Wire offcuts fall around a belt drive that runs under a moving table. Design the cover that keeps them off it. It must come out toward the front with the table left in place.

Datum: on the deck, at the middle of the front support block's face; y runs back. That block is 115 wide and 32 high, with threads M3 at (x ±53, z 27) and M4 at (±44.5, 9). Before it, from y -7.9 forward, the front panel's edge lies on the deck, 1.5 high. The rear support's top is at z 34.1, 112 wide, from y 514.1 to 524.1, with M3 threads at (±48, y 519.1).

Between them a saddle slides along. Its plate's top is at z 28, its two legs rise outside the cover with their inner faces 126 apart, and the table's underside is at z 41. A latch block travels with the table, just ahead of it and to the left of the cover: its near side is at x -61, and it hangs down to z 32. Nothing rests on the cover. We need 200 a year.

The cover has to fit between a saddle at 28 mm and a table at 41 mm, so thin sheet suits it: 1.9 mm stainless 304, laser cut and bent, with no paint for offcuts to chip. Its top is at 36 mm, 5 mm under the table, and its underside clears the saddle by 6.1 mm.

It is 120 mm wide, which leaves 3 mm to each leg but only 1 mm to the latch block, which hangs 4 mm below the cover's top. So it can't be wider. A lip 7 mm deep along each side stiffens the long span and ends 1 mm above the saddle's plate; bouncing offcuts can still enter below it.

The front flange lies on the support block and stops 2 mm above the deck, so that it passes 0.5 mm over the front panel's edge on its way out. The lips are bent first, then the flange; they stop short of each other's bends so that the corners can fold. The flange's lower screws sit in slots open at the bottom. Two screws from above hold the rear end. With all six out, the cover draws forward under the table.

The model, in CadQuery:

```python
"""Y cover."""

import cadquery as cq

SIDES = (-1, 1)
CLEAR = {3: 3.4, 4: 4.5, 5: 5.5, 6: 6.6, 8: 9}  # ISO 273, medium
BRACKET_T = 1.9
JACK_T = 10
Y_COVER_Y = (21, 547)
Y_COVER_W, Y_COVER_H, Y_COVER_LIP, Y_COVER_FOOT = 120, 36, 7, 2
Y_COVER_SCREWS = {3: (53, 27), 4: (44.5, 9)}  # thread: across, above the deck
REST_SCREW = 48


def block(width, y, z):
    """A block centred across x, between two places along y and z."""
    return cq.Workplane("XY", origin=(0, y[0], z[0])).box(
        width, y[1] - y[0], z[1] - z[0], centered=(True, False, False)
    )


def make_y_cover():
    """Origin: on the deck, under the middle of the cover's front face, 1.9 before the brief's datum."""
    half, length = Y_COVER_W / 2, Y_COVER_Y[1] - Y_COVER_Y[0]
    corner = 2 * BRACKET_T + 1  # the lips and the front flange stop short of each other's bends
    low_x, low_z = Y_COVER_SCREWS[4]
    lip_z, under = Y_COVER_H - Y_COVER_LIP, Y_COVER_H - BRACKET_T

    # the top with its side lips
    lips = (
        block(Y_COVER_W, (corner, length), (lip_z, Y_COVER_H))
        .edges("|Y and >Z").fillet(2 * BRACKET_T)
        .cut(
            block(Y_COVER_W - 2 * BRACKET_T, (corner, length), (lip_z, under))
            .edges("|Y and >Z").fillet(BRACKET_T)
        )
    )

    # the top with its front flange
    front_w = 2 * (half - corner)
    front = (
        block(front_w, (0, length), (Y_COVER_FOOT, Y_COVER_H))
        .edges("|X and >Z and <Y").fillet(2 * BRACKET_T)
        .cut(
            block(front_w, (BRACKET_T, length), (Y_COVER_FOOT, under))
            .edges("|X and >Z and <Y").fillet(BRACKET_T)
        )
    )
    flange = block(Y_COVER_W, (0, BRACKET_T), (Y_COVER_FOOT, Y_COVER_H - corner))
    cover = lips.union(front).union(flange)

    for thread, (x, z) in Y_COVER_SCREWS.items():
        cover = cover.cut(
            cq.Workplane("XZ")
            .pushPoints([(side * x, z) for side in SIDES])
            .circle(CLEAR[thread] / 2)
            .extrude(-BRACKET_T)
        )
    # the lower screws sit in open slots
    cover = cover.cut(
        cq.Workplane("XZ")
        .pushPoints([(side * low_x, low_z / 2) for side in SIDES])
        .rect(CLEAR[4], low_z)
        .extrude(-BRACKET_T)
    )
    return cover.cut(
        cq.Workplane("XY", origin=(0, 0, Y_COVER_H))
        .pushPoints([(side * REST_SCREW, length - JACK_T / 2) for side in SIDES])
        .circle(CLEAR[3] / 2)
        .extrude(-BRACKET_T)
    )


result = make_y_cover()
```
